To reach the ruby counting disc of a blood analyzer, service undoes one nut by hand and pulls out the small chamber behind it. Please design that nut.

Distances are from the mouth of the socket that holds the chamber. The socket is acrylic and has an M16 x 1 thread outside, running 6 mm back from the mouth. The chamber's rim is 14.4 mm across, and its outer face lies 1.8 mm beyond the mouth once the chamber rests on its stop inside. The nut must pull it fully onto that stop. Behind the rim the chamber is 11.8 mm wide, with two hoses and a wire inside that width, and the nut has to slip over them.

Flushing at 2 bar acts on a seal up to 10 mm across and pushes the chamber out with 16 N; two squeezed O-rings add to this. Saline and dilute hypochlorite may drip on it. 2,000 a year.

Polypropylene withstands hypochlorite and turns easily on an acrylic thread. The nut is injection moulded, with a core that unscrews from the M16 x 1 thread.

The thread room is 7 mm long. Of this, 1.8 mm spans the chamber's rim and 5.2 mm engages the socket, about five turns. It ends 0.8 mm before the socket's thread does, so the nut can't bottom before the chamber reaches its stop.

The end wall is 1.8 mm thick with a 12.2 mm hole. That passes the 11.8 mm chamber with its hoses and still bears on a ring 1.1 mm wide round the rim. The 16 N from flushing shears it over π x 16 x 1.8 = 90 mm², only 0.2 MPa.

The side wall is about 2 mm, close to the end wall, which helps it to cool evenly. Twelve ribs outside, about 21 mm across, give the fingers a grip, so no spanner is needed.

The model, in CadQuery:

```python
"""Chamber nut. A ribbed union nut, M16 x 1; z = 0 bears on the chamber's rim."""

import cadquery as cq

UNION = (16, 6)

r, deep = UNION[0] / 2, UNION[1] + 1

nut = (
    cq.Workplane("XZ")
    .polyline([(r, -deep), (r + 2, -deep), (r + 1.85, 1.8), (6.15, 1.8), (6.1, 0), (r, 0)])
    .close()
    .revolve(360, (0, 0), (0, 1))
)

rib = cq.Solid.makeCone(1.6 / 2, 1.3 / 2, deep + 1)
ribs = (
    cq.Workplane("XY", origin=(0, 0, -deep))
    .polarArray(r + 1.8, 0, 360, 12)
    .eachpoint(lambda loc: rib.moved(loc))
)

result = nut.union(ribs)
```
